- Fixed foot of a welding robot: it holds the waist reducer and houses the connectors. Datum: waist axis at the foot's underside, x forward, z up; mm.
- Below: M16 threads on a 250 square; 12 mm dowels at (70, 132) and (−70, −132).
- Reducer's standing carrier: 150 across, seated at z 130, twelve M10 threads on a 118 circle, 6 mm clocking pin. Its turning case, 222 across, ends at z 200 under the turning frame.
- On the axis: a 55 mm sleeve, sealed against oil. Its 84 mm flange is held from below by four M5 screws on a 72 circle.
- Oil drain: a 6 mm hole in the carrier, 43 to the right of the axis; M10 × 1 plug on the base's right side.
- On the foot: an M8 screw for the welding cell's earth strap.
- End-stop pin: 20 across, 158 behind the axis, pressed in 26 deep, top at z 197.
- Rear: gasketed connector plate, 184 × 140, six M5 screws. Its 140 wide shelf slides in 191 deep and is serviced from above, under a 76 × 180 lid with four M4 screws on 38 × 156.
- Loads: 2,400 N m overturning, 1,000 N m about the axis, knocks on the pin.
- 1,000 yearly; no large hard tools.

One piece has to be flange, oil-tight deck and connector box, so it is a sand casting on a single core, milled afterwards. Ductile iron is tough enough for the knocks on the stop pin.

The deck under the carrier is 16 mm thick. The overturning moment puts 4 × 2,400 / (12 × 0.118) = 6.8 kN on the worst M10 screw. The screws enter from below, through the hollow foot. Face grooves for O-rings seal the carrier and the sleeve.

The drum's walls are about 10 mm. Its well clears the turning case by about 12 mm all round, and its rim stops at z 197, 3 mm under the frame. A boss behind the drum, milled at z 172, gives the pin its 26 mm of grip.

The box has a 150 × 108 mm window for the shelf and an opening of about 54 × 140 mm on top for service. Four 8 mm drain holes in the deck also serve to clamp the casting for milling.

The part in CadQuery (millimetres):

```python
"""Base."""

import math
import cadquery as cq

WAYS = {"+X": (1, 0, 0), "-X": (-1, 0, 0), "-Y": (0, -1, 0), "+Z": (0, 0, 1), "-Z": (0, 0, -1)}
PITCH = {3: 0.5, 4: 0.7, 5: 0.8, 6: 1, 8: 1.25, 10: 1.5, 16: 2}  # ISO 261 coarse threads
CLEAR = {3: 3.4, 4: 4.5, 5: 5.5, 6: 6.6, 8: 9, 10: 11, 16: 18}  # clearance holes: ISO 273 medium, but 0.5 wider for M16


def facing(at, up):
    """The plane through at that looks along up."""
    return cq.Plane(origin=at, xDir=(0, 1, 0) if "X" in up else (1, 0, 0), normal=WAYS[up])


def ring(at, up, pcd, count, start=0.5):
    """A bolt circle; start is the first hole's place, in pitches."""
    turns = [2 * math.pi * (k + start) / count for k in range(count)]
    return [facing(at, up).toWorldCoords((pcd / 2 * math.cos(t), pcd / 2 * math.sin(t))).toTuple() for t in turns]


def grid(at, up, w, h):
    """Four holes on a rectangle."""
    return [facing(at, up).toWorldCoords((i * w / 2, j * h / 2)).toTuple() for i, j in ((1, 1), (-1, 1), (-1, -1), (1, -1))]


def oblong(x0, x1, y0, y1, r):
    """The corners of a rounded rectangle."""
    return [(x0, y0, r), (x1, y0, r), (x1, y1, r), (x0, y1, r)]


DRAFT = 1.5  # castings
LEAD_SLOPE = math.tan(math.radians(30))  # lead-ins for spigots, bearings, seals and O-rings
DOWELS = {4: 12, 6: 16, 12: 28}  # ISO 2338: diameter and length
MARK_W = 3  # zero notches
GEAR_REACH, GEAR_OUT_D, GEAR_OUT_PCD = 70, 150, 118
STOP_D, STOP_SUNK = 20, 26  # a pin and how deep it sits
GLAND_DEPTH = 1.2
GLAND_W = 2.1
FOOT, FOOT_T, FOOT_SPAN = 300, 22, 250
FOOT_DOWELS = [(side * 70, side * 132, 0) for side in (1, -1)]
FRAME_Z = 200  # the turning frame's underside
DECK_Z, DECK_T = FRAME_Z - GEAR_REACH, 16
BOX_X, BOX_HALF, BOX_H = -265, 99, 150  # the connector box
BOX_WINDOW = oblong(-75, 75, 21, 129, 10)
LID_X, LID_Z = -224, BOX_H - 2  # the lid through which the shelf's plugs and battery are reached
BASE_DRUM = [(0, 0, 0), (146, 0, 0), (145, FOOT_T, 0), (138, FOOT_T + 8, 12), (133, FRAME_Z - 3, 3), (0, FRAME_Z - 3, 0)]
BASE_WELL = [(0, DECK_Z + 3, 0), (121, DECK_Z + 3, 6), (124, FRAME_Z, 0), (0, FRAME_Z, 0)]
BASE_TUB = [(0, -33, 0), (110, -33, 0), (112, -3, 0), (112, 12, 3), (128, 20, 8), (126, 112, 10), (0, 112, 0)]
WAIST_STOP_R, STOP_BOSS_Z = 158, 172
SLEEVE_D = 55
SLEEVE_PCD = 72
DECK_RING, DRAIN_R, DRAIN_Z = 95, 43, DECK_Z - 8.5  # the oil leaves through the carrier and the deck
DRAIN_TAP = [(0, -133, DRAIN_Z)]
BOND_TAP = [(-85, 133, FOOT_T)]  # for the earth strap of the welding cell
PLATE_TAPS = [(BOX_X, y, z) for y in (-84, 84) for z in (16, 75, 134)]


def outline(corners, plane):
    """A sketch of straight lines with rounded corners."""
    sketch, end = cq.Workplane(plane), None
    for before, (x, y, r), after in zip(corners[-1:] + corners[:-1], corners, corners[1:] + corners[:1]):
        p = cq.Vector(x, y, 0)
        a = (cq.Vector(before[0], before[1], 0) - p).normalized()
        b = (cq.Vector(after[0], after[1], 0) - p).normalized()
        half = math.acos(a.dot(b)) / 2
        start = p + a * (r / math.tan(half))
        if end is None:
            sketch = sketch.moveTo(start.x, start.y)
        elif (start - end).Length > 1e-5:
            sketch = sketch.lineTo(start.x, start.y)
        end = p + b * (r / math.tan(half))
        if r:
            middle = p + (a + b).normalized() * (r / math.sin(half) - r)
            sketch = sketch.threePointArc((middle.x, middle.y), (end.x, end.y))
    return sketch.close()


def block(x0, x1, y0, y1, z0, z1, r):
    box = cq.Workplane("XY", origin=(x0, y0, z0)).box(x1 - x0, y1 - y0, z1 - z0, centered=False)
    return box.edges().fillet(r)


def turned(profile, plane=cq.Plane.XY()):
    """A profile of (radius, z) or (radius, z, fillet), revolved about the plane's normal."""
    corners = [(*p, 0)[:3] for p in profile]
    return outline(corners, cq.Plane(plane.origin, plane.xDir, plane.yDir * -1)).revolve(360, (0, 0, 0), (0, 1, 0))


def mound(corners, z, height, edge=0):
    """An outline drawn up from z with draft, its top edge rounded."""
    solid = outline(corners, facing((0, 0, z), "+Z")).extrude(height, taper=DRAFT)
    return solid.faces(">Z").edges().fillet(edge) if edge else solid


def spread(tool, points):
    """A copy of the tool at each point."""
    return cq.Workplane("XY").pushPoints(points).eachpoint(lambda place: tool.val().moved(place))


def flat(up, at, w, h, stock, r=25):
    """A milled face or pocket; at is the middle of its floor."""
    return outline(oblong(-w / 2, w / 2, -h / 2, h / 2, r), facing(at, up)).extrude(stock)


def seat(up, at, d, stock, lead=0):
    """A round recess; at is the middle of its floor, lead the depth of its lead-in."""
    r = d / 2
    mouth = [(r, stock - lead), (r + lead * LEAD_SLOPE, stock)] if lead else [(r, stock)]
    return turned([(0, 0), (r, 0), *mouth, (0, stock)], facing(at, up))


def spots(up, points, d, stock):
    """Spot faces and counterbores; the points lie on their floors."""
    return spread(cq.Workplane(facing((0, 0, 0), up)).circle(d / 2).extrude(stock), points)


def holes(up, points, d, depth):
    """Through holes; the points lie in their mouths."""
    return spread(cq.Workplane(facing((0, 0, 0), up)).circle(d / 2).extrude(-depth), points)


def drilled(up, points, d, depth):
    """Blind holes with a drill point."""
    return spread(turned([(0, 0), (d / 2, 0), (d / 2, -depth), (0, -depth - 0.18 * d)], facing((0, 0, 0), up)), points)


def stepped(up, points, d, depth, core, deep):
    """Blind holes, finished to depth over a deeper core hole."""
    profile = [(0, 0), (d / 2, 0), (d / 2, -depth), (core / 2, -depth), (core / 2, -deep), (0, -deep - 0.18 * core)]
    return spread(turned(profile, facing((0, 0, 0), up)), points)


def reamed(up, points, d, depth):
    return stepped(up, points, d, depth, d - 0.2, depth + 1)


def threads(up, points, d, depth, fine=0):
    pitch = fine or PITCH[d]
    return stepped(up, points, d, depth, round(d - pitch + 0.01, 1), depth + 2 * pitch)


def base_skin():
    parting = -3
    return (
        mound(oblong(-FOOT / 2, FOOT / 2, -FOOT / 2, FOOT / 2, 22), parting, FOOT_T + 5, 3)
        .union(turned(BASE_DRUM))
        .union(mound(oblong(BOX_X - 5.8, -60, -BOX_HALF, BOX_HALF, 8), parting, BOX_H + 3, 3))
        .union(mound(oblong(-WAIST_STOP_R - 24, -128, -28, 28, 10), LID_Z, STOP_BOSS_Z + 3 - LID_Z))  # stop boss
        .cut(turned(BASE_WELL))
    )


def service_window():
    return mound(oblong(LID_X - 22, LID_X + 32, -70, 70, 10), LID_Z - 10, 35)


def base_core():
    return (
        turned(BASE_TUB)
        .union(block(-200, -60, -78, 78, 14, 108, 10))  # cable tunnel
        .union(block(BOX_X + 15, -146, -86, 86, 9, BOX_H - 9, 6))  # board room
        .union(outline(BOX_WINDOW, facing((BOX_X - 12, 0, 0), "+X")).extrude(40))
        .union(service_window())
        .cut(block(-WAIST_STOP_R - 22, -138, -28, 28, LID_Z - 14, BOX_H, 4))  # under the stop boss
    )


base = base_skin().cut(base_core())

# foot and underside of the deck
base = (
    base.cut(holes("+Z", ring((0, 0, DECK_Z + 3), "+Z", 196, 4), 8, DECK_T + 6))  # drain holes
    .cut(flat("-Z", (-70, 0, 0), 520, 340, 3.5))  # foot
    .cut(seat("-Z", (0, 0, DECK_Z - DECK_T), 140, 3))  # seat of the carrier screws
    .cut(seat("-Z", (0, 0, DECK_Z + 4), SLEEVE_D, DECK_T + 4))  # sleeve bore
    .cut(seat("-Z", (0, 0, DECK_Z - DECK_T + GLAND_DEPTH), SLEEVE_D + 2 * GLAND_W, GLAND_DEPTH))  # sleeve ring seat
    .cut(holes("-Z", ring((0, 0, DECK_Z - DECK_T), "-Z", GEAR_OUT_PCD, 12), 11, DECK_T + 3))  # carrier screw holes
    .cut(holes("-Z", grid((0, 0, 0), "+Z", FOOT_SPAN, FOOT_SPAN), CLEAR[16], FOOT_T + 3))  # foot holes
    .cut(threads("-Z", ring((0, 0, DECK_Z - DECK_T), "-Z", SLEEVE_PCD, 4), 5, 10))  # sleeve threads
    .cut(reamed("-Z", FOOT_DOWELS, 12, 13))  # foot dowel holes
)

# top
base = (
    base.cut(seat("+Z", (0, 0, DECK_Z), GEAR_OUT_D, 3, 0.8))  # carrier seat
    .cut(seat("+Z", (0, 0, DECK_Z - GLAND_DEPTH), DECK_RING + 2 * GLAND_W, GLAND_DEPTH))  # deck ring seat
    .cut(reamed("+Z", ring((0, 0, DECK_Z), "+Z", GEAR_OUT_PCD, 1, 0), 6, DOWELS[6] / 2 + 0.5))  # carrier dowel hole
    .cut(holes("+Z", [(0, -DRAIN_R, DECK_Z)], 6, DECK_Z - DRAIN_Z))  # oil hole
    .cut(spots("+Z", grid((0, 0, FOOT_T), "+Z", FOOT_SPAN, FOOT_SPAN), 34, 4))  # washer seats
    .cut(spots("+Z", BOND_TAP, 20, 4))  # earth seat
    .cut(threads("+Z", BOND_TAP, 8, 14))  # earth thread
    .cut(flat("+Z", (LID_X - 20, 0, LID_Z), 120, 220, 3, 10))  # lid seat
    .cut(holes("+Z", grid((LID_X, 0, LID_Z), "+Z", 38, 156), 4, 8))  # lid threads
    .cut(flat("+Z", (-WAIST_STOP_R - 12, 0, STOP_BOSS_Z), 62, 84, 4, 10))  # stop boss
    .cut(seat("+Z", (-WAIST_STOP_R, 0, STOP_BOSS_Z - STOP_SUNK), STOP_D, STOP_SUNK, 0.8))  # stop socket
    .cut(flat("+Z", (0, -129, FRAME_Z - 6), MARK_W, 18, 3, MARK_W / 2))  # zero mark
)

# connector face and drain
base = (
    base.cut(flat("-X", (BOX_X, -25, 75), 290, 190, 6))  # connector face
    .cut(threads("-X", PLATE_TAPS, 5, 10))  # plate threads
    .cut(spots("-Y", DRAIN_TAP, 16, 4))  # drain seat
    .cut(threads("-Y", DRAIN_TAP, 10, 10, 1))  # drain thread
    .cut(drilled("-Y", DRAIN_TAP, 8, 93))  # drain way
)

result = base
```
